This base spreads a robot arm's load onto a 6 mm steel table, from which it must stay electrically insulated. The arm's Ø149 foot stands on it with up to 150 N m of tilting moment. From the foot's axis, four M8 screws sit at 66 mm on the x and y axes and reach 13 mm below the foot. Two 8 mm dowels, 16 mm long and half in the foot, sit on one diagonal of the same 132 mm circle.

The table has four 9 mm holes at x ±93, y ±48 mm, under a 3 mm insulating sheet. Its M8 x 40 screws pass insulating bushes with an 11.7 mm shank and a 19 x 3 mm collar, under 1.6 mm washers. Screw heads must not stand above the top. 200 a year, among spatter.

Two kinds of screw set the least thickness. The foot's screws need 13 mm of thread and 4 mm of run-out, in blind holes that must not reach the insulating sheet. The table's screws need 12.6 mm for collar, washer and head, so their counterbores are 20 mm wide and 13 mm deep. A 30 mm plate leaves 13 mm under the threads and 17 mm under the counterbores.

I mill it from S235, 220 x 200 mm with 6 mm corners. If the plate tilts over its long edge, the two far screws share 150 / 0.148 = 1.0 kN, about 0.5 kN each.

The through holes are 12 mm, so the bushes keep screw and plate apart. The dowel holes are 9 mm deep, with a press fit, and the dowels stay in the plate when the arm comes off.

CAD program (build123d, mm):

```python
"""Arm plate."""

from build123d import *

BEARING_FIT = 0.01
RUN_OUT = {3: 2, 4: 2.5, 6: 3.5, 8: 4}  # a blind tapped hole goes on past its screw
FOOT_CIRCLE = 132
FOOT_BOLT_ANGLES, FOOT_PIN_ANGLES, FOOT_PIN, FOOT_PIN_L, FOOT_TURN = (45, 135, 225, 315), (90, 270), 8, 16, 45
ARM_PLATE = (220, 200, 30)
ARM_PLATE_R = 6
ARM_PLATE_SCREWS = (186, 96)
BUSH_D = 12
BUSH_COLLAR = 19
BUSH_SINK = 13


def rod(d, z0, z1, mode=Mode.ADD):
    with Locations((0, 0, (z0 + z1) / 2)):
        Cylinder(d / 2, abs(z1 - z0), mode=mode)


def bore(d, z0, z1):
    rod(d, z0, z1, Mode.SUBTRACT)


def round_about(circle, angles, z=0):
    """Places on a bolt circle, at the given angles or so many evenly spaced."""
    if isinstance(angles, int):
        angles = [(k + 0.5) * 360 / angles for k in range(angles)]
    return [Rot(0, 0, a) * Pos(circle / 2, 0, z) for a in angles]


def corners_of(width, length, z=0):
    return [Pos(x * width / 2, y * length / 2, z) for x in (-1, 1) for y in (-1, 1)]


def slab(width, length, thick, radius):
    with BuildSketch(mode=Mode.PRIVATE) as outline:
        RectangleRounded(width, length, radius)
    extrude(outline.sketch, thick)


FOOT_ON_PLATE = Rot(0, 0, FOOT_TURN)
FOOT_THREAD_L = 13 + RUN_OUT[8]

top = ARM_PLATE[2]
with BuildPart() as part:
    slab(*ARM_PLATE, ARM_PLATE_R)
    with Locations(*corners_of(*ARM_PLATE_SCREWS)):
        bore(BUSH_D, 0, top)
        bore(BUSH_COLLAR + 1, top - BUSH_SINK, top)
    with Locations(*[FOOT_ON_PLATE * p for p in round_about(FOOT_CIRCLE, FOOT_BOLT_ANGLES, top)]):
        bore(8, 0, -FOOT_THREAD_L)
    with Locations(*[FOOT_ON_PLATE * p for p in round_about(FOOT_CIRCLE, FOOT_PIN_ANGLES, top)]):
        bore(FOOT_PIN - BEARING_FIT, 0, -FOOT_PIN_L / 2 - 1)

result = part.part
```
